- Drives a paddleboard thruster: 324 N at standstill, 6.5 N·m at 3,600 rpm, 8.7 N·m in bursts.
- Datum: z aft from the hub's front face, on the shaft's axis.
- Hub cone ahead: face 37 across, with a centring spigot 13.94 across and 2.5 long.
- Rotor: four M4 threads on a 22 circle, from z −33 to −21; screws go in from behind.
- Duct: throat 146 across from z 30 to 44, front lip at z 4. Under a knock it can move in by almost 3.
- Owners change the propeller with a hex key.
- Salt water and sand.
- 200 a year; no casting tools, and the shop's mills have three axes.

The duct's movement fixes the diameter: 140 mm leaves 3 mm at the tips. Three blades with 140 mm pitch are widest, about 50 mm, some 60% of the way out.

At rated load each blade takes about 107 N square to its root section, near 49 mm radius. Some 27 mm further in, where the root fillet ends, the lens-shaped section is about 34 × 4.3 mm and sees around 60 MPa. That is modest for 6061-T6, so the blades can thin from 4.6 mm at the root to 1.1 mm at the tip. Their edges are rounded, 0.8 mm thick.

With no casting tools, it is milled from a sawn disc and anodised. Three axes shape the hub: a straight cylinder, 34 mm across and 34 mm long, since a taper under the blades can't be reached. The 4.5 mm root fillets admit a ball mill.

A 14 mm recess centres the hub on the spigot. Counterbores 15 mm deep sink the screw heads, and M4 × 50 screws then get 10 mm of thread.

The part in build123d (millimetres):

```python
"""Propeller. z runs aft on the shaft's axis; the hub's front face, the brief's z = 0, lies at z = 84 here."""

import functools
import math
from build123d import *

PROP_D = 140
LEAD_IN = 0.5
HUB_X, HUB_END, HUB_BORE = 84, 118, 8.2
HUB_D = 34
SPIGOT_D, SPIGOT_L = 14, 2.5
HUB_PCD, HUB_SCREW_HOLE, HUB_SINK_D, HUB_SINK = 22, 4.3, 8, 15  # four M4
BLADES, PITCH = 3, 140  # right-handed
ROOT_CHORD, TIP_CHORD = 29, 85  # the ends of the taper that is laid over an elliptic outline
ROOT_T, TIP_T, EDGE_T = 4.6, 1.1, 0.8
RAKE, SKEW = 8, 12
ROOT_FILLET = 4.5  # room for a ball mill that reaches the roots
BLADE_ANGLE = 35
MIN = (Align.CENTER, Align.CENTER, Align.MIN)


def bolt_circle(diameter):
    return [(diameter / 2 * math.cos(math.radians(a)), diameter / 2 * math.sin(math.radians(a))) for a in (45, 135, 225, 315)]


def blade_section(radius, swell=0.0, flat=None):
    """The blade's outline on the cylinder of that radius, along the pitch helix. swell: what the root fillet adds all round. flat: laid on the plane that far from the axis."""
    span = max(radius - HUB_D / 2, 0) / (PROP_D / 2 - HUB_D / 2)
    run = (ROOT_CHORD + (TIP_CHORD - ROOT_CHORD) * span) * math.sqrt(1 - span**2) / 2 - EDGE_T / 2
    camber, edge = (ROOT_T + (TIP_T - ROOT_T) * span - EDGE_T) / 2, EDGE_T / 2 + swell
    slope, skew = math.atan(PITCH / (2 * math.pi * radius)), math.radians(SKEW) * span**2
    middle = (HUB_X + HUB_END) / 2 + RAKE * span + PITCH * skew / (2 * math.pi)

    def point(along, across):
        turn = (along * math.cos(slope) - across * math.sin(slope)) / radius
        return Vector(flat or radius * math.cos(turn), radius * math.sin(turn), middle + along * math.sin(slope) + across * math.cos(slope)).rotate(Axis.Z, math.degrees(skew))

    steps, lean = [k / 4 - 1 for k in range(9)], math.atan(2 * camber / run)
    side = [(u * run + edge * math.sin(u * lean), camber * (1 - u * u) + edge * math.cos(u * lean)) for u in steps]
    nose = [(run + edge * math.cos(u * (math.pi / 2 - lean)), -edge * math.sin(u * (math.pi / 2 - lean))) for u in steps]
    return Wire([Edge.make_spline([point(way * a, way * b) for a, b in part], parameters=list(range(9))) for way in (1, -1) for part in (side, nose)])


def make_blade():
    """One blade along +x with its root fillet, and a stub that ends inside the hub."""
    foot, tip = HUB_D / 2 - 0.05, PROP_D / 2
    root = [blade_section(foot + ROOT_FILLET * (1 - math.cos(a)), ROOT_FILLET * (1 - math.sin(a))) for a in map(math.radians, range(0, 91, 15))]
    start = foot + ROOT_FILLET
    span = [blade_section(start + (tip - start) * math.sin(math.radians(a))) for a in range(0, 85, 6)] + [blade_section(tip - 0.03, flat=tip - 0.03)]
    stub = [blade_section(foot, ROOT_FILLET, flat=HUB_D / 4), root[0]]
    return Solid(Shell([Face(stub[0]), *Shell.make_loft(stub, ruled=True).faces(), *Shell.make_loft(root).faces(), *Shell.make_loft(span).faces(), Face(span[-1])]))


@functools.cache
def make_propeller():
    blade = make_blade()
    with BuildPart() as propeller:
        with Locations((0, 0, HUB_X)):
            Cylinder(HUB_D / 2, HUB_END - HUB_X, align=MIN, rotation=(0, 0, BLADE_ANGLE + 180 / BLADES))
        with PolarLocations(0, BLADES, BLADE_ANGLE):
            add(blade)
        with Locations((0, 0, HUB_X)):
            Cylinder(SPIGOT_D / 2, SPIGOT_L + LEAD_IN, align=MIN, mode=Mode.SUBTRACT)
        with Locations((0, 0, HUB_END)):
            Hole(HUB_BORE / 2)
            with Locations(bolt_circle(HUB_PCD)):
                CounterBoreHole(HUB_SCREW_HOLE / 2, HUB_SINK_D / 2, HUB_SINK)
    return propeller.part


result = make_propeller()
```
